- Links a linear actuator's eye to the lever of a robot's hip or knee.
- The lever is a fork 34 mm wide overall, with a 16.2 mm slot in the middle and bores of 11.98 mm.
- The eye is 16 wide, with a bronze-type bush of 12.05 bore. All turning must take place in that bush.
- Peak load 8,000 N, reversing at every step.
- 15 mm of free room beyond the fork on each side, up to the thigh's plates. For assembly the hip is bent by 6° and the knee by 16°: the bores then lie clear of the plates' edges, and the way in is open. The pin goes in from one side only.
- 400 pins a year.

The pin must sit still in aluminium and let the bush do the turning. So its shank is ground to 12.01 mm, a light press of 0.03 in the fork and a running fit of 0.04 in the eye.

With the load spread over eye and cheeks, bending is 4,000 N × 8.5 mm = 34 N m, or 200 MPa on 12 mm. 42CrMo4 tempered to 40 HRC has margin for reversing loads, and is hard enough for the bush to run on.

It is turned from bar, then tempered and ground. A head 15 across and 2 thick stops it on one side. On the other, an E-clip in a 9 mm groove keeps it in even if the press fit loosens. The whole pin is 38.7 long and takes less than 3 mm beyond each side of the fork.

The model, in CadQuery:

```python
"""Pin 12x34. A headed pin, kept by an E-clip. Pressed into its cheeks, it leaves the turning to the bush."""

import cadquery as cq

LEAD_IN = 0.5
END_PLAY = 0.1
CLIPS = {3: (2.3, 6, 0.6), 5: (4, 9, 0.7), 8: (6, 12, 0.7), 12: (9, 18.5, 1.1)}  # DIN 6799 by shaft: groove, outside, thickness
JOURNAL_GRIP = 0.01  # m5

d = 12
grip = 34
fit = JOURNAL_GRIP

groove, _, thick = CLIPS[d]
at = grip + END_PLAY
end = at + thick + 1.5
head_r = (d + 3) / 2
shank_r = (d + fit) / 2

pin = (
    cq.Workplane("XZ")
    .polyline([
        (0, -2),
        (head_r - LEAD_IN, -2),
        (head_r, -2 + LEAD_IN),
        (head_r, 0),
        (shank_r, 0),
        (shank_r, at),
        (groove / 2, at),
        (groove / 2, at + thick + 0.05),
        (shank_r, at + thick + 0.05),
        (shank_r, end - LEAD_IN),
        (shank_r - LEAD_IN, end),
        (0, end),
    ])
    .close()
    .revolve(360, (0, 0, 0), (0, 1, 0))
)

result = pin
```
